- Links a camera's cradle to the motor that pitches it, and limits the travel.
- Datum: the pitch axis and the motor's rotor face; angles from straight down, positive toward the tail.
- Rotor face: 54 mm across, four M3 threads on a 30 mm circle, leads through a 10 mm bore.
- A fixed pin with a rubber pad, 10 mm across, stands at 90 degrees, 35 mm from the axis. It reaches 3 mm past the rotor face.
- Travel from camera-down: 90 degrees forward, 20 back.
- The cradle's flat side begins 32 mm below the axis and has two M4 threads, 22 mm apart, 42 mm below the axis. It must shift 10 mm up or down for balance, with screws worked from the motor's side.
- Loads: motor peak 0.8 N m; camera and cradle 2.1 kg, within 75 mm of this piece, at 3 g.
- 40 a year.

Rotor face and cradle side are parallel, and the pad reaches into the plane between them, so one flat plate can do all three jobs. I cut it from 4 mm 6061, then tumble and anodise it.

A 42 mm disc takes the rotor's four screws, with an 18 mm opening for the leads. Two lugs, 8 mm wide, reach out to about 42 mm radius. Their faces are offset by the pad's 5 mm radius, so contact comes exactly at 90 and 20 degrees. The motor's peak puts 0.8 N m / 35 mm = 23 N on a lug, which is little.

A tongue as wide as the disc hangs down to 62 mm. Its two upright slots, 4.5 mm wide, give the 10 mm of trim each way and lie below the motor, where a key reaches the screws. At the slots 33 mm of width remain. The camera's 62 N x 75 mm bends them to about 53 MPa, well inside what 6061 bears.

CAD program (CadQuery, mm):

```python
"""Pitch stop disc. Its tongue hangs down along x; the cradle is clamped to it through the slots."""

import cadquery as cq

CLEAR = {3: 3.4, 4: 4.5}  # ISO 273 medium
PLATE_CORNER = 6
PITCH_RANGE = (-20, 90)
TRIM = 10  # each way, along the tongue, with the camera on
DRIVE_PCD = 30
STOP_R = 35
STOP_D = 10
DISC_D, DISC_T, LUG_W = 42, 4, 8
YOKE_WAY = 18
TONGUE_L = 62
CLAMP_DOWN = 42
CLAMP_PITCH = 22


def drive_face(plate, way):
    """A round seat for a gimbal motor."""
    return (
        plate.faces(">Z")
        .workplane(origin=(0, 0, 0))
        .circle(way / 2)
        .cutThruAll()
        .faces(">Z")
        .workplane(origin=(0, 0, 0))
        .polarArray(DRIVE_PCD / 2, 45, 360, 4)
        .circle(CLEAR[3] / 2)
        .cutThruAll()
    )


def stop_lugs(plate, pin_angle, travel):
    """It lies on a rotor's face; at each end of the travel one of its lugs meets the stop pad."""
    root = DRIVE_PCD / 2 + 1
    for angle, side in zip(travel, (-1, 1)):
        lug = (
            cq.Workplane("XY")
            .box(STOP_R + STOP_D / 2 - root, LUG_W, DISC_T, centered=(False, True, False))
            .edges("|Z")
            .fillet(1.5)
            .translate((root, side * (STOP_D + LUG_W) / 2, 0))
            .rotate((0, 0, 0), (0, 0, 1), pin_angle + angle)
        )
        plate = plate.union(lug)
    return plate


# disc and tongue in one outline
disc = (
    cq.Workplane("XY")
    .moveTo(0, -DISC_D / 2)
    .lineTo(TONGUE_L, -DISC_D / 2)
    .lineTo(TONGUE_L, DISC_D / 2)
    .lineTo(0, DISC_D / 2)
    .threePointArc((-DISC_D / 2, 0), (0, -DISC_D / 2))
    .close()
    .extrude(DISC_T)
    .edges("|Z and >X")
    .fillet(PLATE_CORNER)
)
disc = stop_lugs(disc, 90, PITCH_RANGE)
disc = drive_face(disc, YOKE_WAY)

# clamp slots
disc = (
    disc.faces(">Z")
    .workplane(origin=(CLAMP_DOWN, 0, 0))
    .rarray(1, CLAMP_PITCH, 1, 2)
    .slot2D(2 * TRIM + CLEAR[4], CLEAR[4])
    .cutThruAll()
)

result = disc
```
